At the tail of a quadcopter frame, two posts hold the battery deck above the floor of the electronics bay.

- Deck and floor are 2 mm plates with facing surfaces 23 mm apart.
- An M3 x 5 screw enters each end and stands 3 mm out of its plate. The hole is 3.4 mm at the deck and 3.2 mm at the floor.
- A video unit's edge lies 3.25 mm ahead of the post's axis. Keep at least 0.8 mm clear of it.
- The floor is taken off for repairs, so the lower thread is used often.
- Outdoor use, with vibration; mass counts.
- 1,000 a year.

The video unit decides the diameter. With its edge 3.25 mm from the axis, a 4.5 mm post leaves 1 mm of air and still has 0.75 mm of wall outside an M3 thread. The cost is a narrow seat at the deck: a ring about 0.45 mm wide round the 3.4 mm hole. The end chamfers are therefore only 0.1 mm.

I turn it from 7075-T6 bar, 23 mm long, and anodise it. Aluminium keeps it light, and the strong grade suits a thread that is used often.

Each end is tapped 6 mm deep. The screws reach 3 mm in, one diameter, so they cannot bottom before they clamp. The drilled holes run three pitches past the thread for the tap, and about 6.5 mm of solid bar stays in the middle.

CAD program (build123d, mm):

```python
"""Rear standoff."""

from math import radians, tan
from build123d import *

M3 = 3.0
M3_PITCH = 0.5
POST_L = 23.0
POST_D, POST_THREAD = 4.5, 6.0         # thread depth
END_CHAMFER = 0.1
RUN_OUT = 3                            # pitches of drilled hole past a blind thread
diameter = POST_D
length = POST_L
thread = M3
pitch = M3_PITCH
depth = POST_THREAD

core, drilled = (thread - pitch) / 2, depth + RUN_OUT * pitch
with BuildPart() as bar:
    Cylinder(diameter / 2, length, align=(Align.CENTER, Align.CENTER, Align.MIN))
    chamfer(bar.edges().filter_by(GeomType.CIRCLE), END_CHAMFER)
    for end in (Plane.XZ, Plane((0, 0, length), x_dir=(1, 0, 0), z_dir=(0, 1, 0))):
        with BuildSketch(end):
            Polygon((0, 0), (thread / 2, 0), (thread / 2, depth), (core, depth), (core, drilled),
                    (0, drilled + core / tan(radians(59))), align=None)
        revolve(axis=Axis.Z, mode=Mode.SUBTRACT)

result = bar.part
```
